- Ties two piston rods to an air slide's table and carries a tool in front.
- Datum: table's front face; y from its middle, z up from its underside.
- Table, 20 high: M4 threads at y ±31.5, z 14 and y ±17, z 5.3; 3 mm dowels at y ±26, z 5, standing out 4.
- Rod couplings at y ±15.5, z 35.5: necks 11.2 in diameter and 6.6 long between 16 mm collars, the front one 3 thick. They arrive from above, and need 0.5 of radial float and up to 0.1 axially.
- A guide nose, 23 wide from z 10 to 22, comes 11.2 forward of the plate's rear face.
- A rubber stop with a barbed 5.2 x 6 stem at y 0, z 30.
- Tool: M6 at y ±28, z 25.5.
- Machine's face at z 50.
- Thrust 440 N; at the outer stop an estimated 1.4 kN back. 3,000 a year.

Slots, window and holes all run front to back, so the plate is milled from 6061 flat bar in two set-ups and hard anodised.

The necks drop into 12.2 mm slots that are open at the top, which gives the 0.5 mm of float. The web between the collars is 6.5 mm, 0.1 mm less than the neck. In front of it the slots widen to 18.5 mm. At 13 mm thick, the plate hides the front collars at least 3.4 mm below the tool face.

The nose needs a way through, so there is a 27 x 13.5 mm window with at least 0.5 mm of clearance.

The rods push 35 mm above the plate's lower edge. Tilting about that edge, the upper M4 screws take about 0.5 kN each. At the outer stop the lower pair takes about 0.6 kN each. The stop's 5 mm hole is opened to 9 mm from the front, so a worn one can be pushed out.

The model, in FreeCAD:

```python
"""End plate. Origin: the face that lies on the table; the plate stands towards -x."""

import math
import FreeCAD as App
import Part
from FreeCAD import Vector

SIDES = (-1, 1)
CLEAR = {3: 3.4, 4: 4.5, 5: 5.5, 6: 6.6}
POINT = 140  # drill point
LEAD_IN = 0.3
BORE_Y, BORE_Z = 15.5, 35.5
TABLE_W = 73
PLATE_T, PLATE_UNDER, PLATE_TOP = 13, 0.5, 46.5
PLATE_STEP_Y, PLATE_STEP, PLATE_STEP_R = -31.3, 1, 3.3
WEB, NECK_SLOT, COLLAR_SLOT = 6.5, 12.2, 18.5
WINDOW_W, WINDOW_H, WINDOW_Z, WINDOW_R = 27, 13.5, 15.75, 2.5  # the guide's nose enters here
PLATE_SCREWS = [(side * y, z) for y, z in ((31.5, 14), (17, 5.3)) for side in SIDES]
PLATE_SINK_D = 7.5
PLATE_SINK = 6
TOOL_HOLES = [(side * 28, 25.5) for side in SIDES]
DOWELS = [(side * 26, 5) for side in SIDES]
DOWEL_L = 10
DOWEL_IN = 6
DOWEL_SLIP = 3.1
DOWEL_OUT = DOWEL_L - DOWEL_IN + 0.5
BUMPER_Z, BUMPER_SINK_D = 30, 9  # a worn bumper is pushed out from the front
BUMPER_HOLE = 5
BUMPER_DEPTH = 7


def face_at(origin, outward):
    """The place of a feature on a face, its z pointing out of the metal."""
    return App.Placement(Vector(*origin), App.Rotation(Vector(0, 0, 1), Vector(*outward)))


def turned(*outline):
    """A solid of revolution about z, from its (radius, z) corners."""
    points = [Vector(r, 0, z) for r, z in outline]
    profile = Part.Face(Part.makePolygon(points + points[:1]))
    return profile.revolve(Vector(0, 0, 0), Vector(0, 0, 1), 360)


def hole(*steps, lead_in=LEAD_IN, pointed=False):
    """The room of a hole down from z = 0, in (diameter, depth) steps, with a chamfered mouth."""
    r = steps[0][0] / 2
    outline, top = [(0, 0)] + [(r + lead_in, 0)] * bool(lead_in), lead_in
    for d, depth in steps:
        outline += [(d / 2, -top), (d / 2, -depth)]
        top = depth
    tip = steps[-1][0] / 2 / math.tan(math.radians(POINT / 2))
    return turned(*outline, (0, -top - tip * pointed))


def cut(solid, room, places):
    for place in places:
        solid = solid.cut(room.transformed(place.toMatrix()))
    return solid


def plate_outline():
    half, low = TABLE_W / 2, PLATE_TOP - PLATE_STEP
    foot = PLATE_STEP_Y - PLATE_STEP
    # The step rises at 45 degrees, with a fillet at its foot
    turn = math.radians(45)
    reach = PLATE_STEP_R * math.tan(turn / 2)
    fillet_start = Vector(0, foot + reach * math.cos(turn), low + reach * math.sin(turn))
    fillet_mid = Vector(
        0,
        foot - reach + PLATE_STEP_R * math.sin(turn / 2),
        low + PLATE_STEP_R * (1 - math.cos(turn / 2)),
    )
    fillet_end = Vector(0, foot - reach, low)
    lines = Part.makePolygon([
        fillet_end,
        Vector(0, -half, low),
        Vector(0, -half, PLATE_UNDER),
        Vector(0, half, PLATE_UNDER),
        Vector(0, half, PLATE_TOP),
        Vector(0, PLATE_STEP_Y, PLATE_TOP),
        fillet_start,
    ])
    arc = Part.Arc(fillet_start, fillet_mid, fillet_end).toShape()
    return Part.Face(Part.Wire(lines.Edges + [arc]))


def slot(x, y, width):
    """An upright slot with a round bottom, open at the top of the plate."""
    r, top = width / 2, 2 * PLATE_TOP - BORE_Z
    left, right = Vector(x, y - r, BORE_Z), Vector(x, y + r, BORE_Z)
    lines = Part.makePolygon([right, Vector(x, y + r, top), Vector(x, y - r, top), left])
    arc = Part.Arc(left, Vector(x, y, BORE_Z - r), right).toShape()
    return Part.Face(Part.Wire(lines.Edges + [arc])).extrude(Vector(-PLATE_T, 0, 0))


front = lambda y, z: face_at((-PLATE_T, y, z), (-1, 0, 0))

plate = plate_outline().extrude(Vector(-PLATE_T, 0, 0))
window = Part.makeBox(PLATE_T, WINDOW_W, WINDOW_H, Vector(-PLATE_T, -WINDOW_W / 2, WINDOW_Z - WINDOW_H / 2))
window = window.makeFillet(WINDOW_R, [e for e in window.Edges if e.BoundBox.XLength > PLATE_T / 2])
plate = plate.cut(window)
# Open slots for the floating bushings
for width, start in ((NECK_SLOT, 0), (COLLAR_SLOT, -WEB)):
    for side in SIDES:
        plate = plate.cut(slot(start, side * BORE_Y, width))
plate = cut(plate, hole((PLATE_SINK_D, PLATE_SINK), (CLEAR[4], PLATE_T), lead_in=0), [front(*at) for at in PLATE_SCREWS])
plate = cut(plate, hole((6, PLATE_T)), [front(*at) for at in TOOL_HOLES])
plate = cut(plate, hole((BUMPER_SINK_D, PLATE_T - BUMPER_DEPTH), lead_in=0), [front(0, BUMPER_Z)])
plate = cut(plate, hole((BUMPER_HOLE, PLATE_T)), [face_at((0, 0, BUMPER_Z), (1, 0, 0))])
plate = cut(plate, hole((DOWEL_SLIP, DOWEL_OUT), pointed=True), [face_at((0, *at), (1, 0, 0)) for at in DOWELS])

result = plate.removeSplitter()
Part.show(result)
```
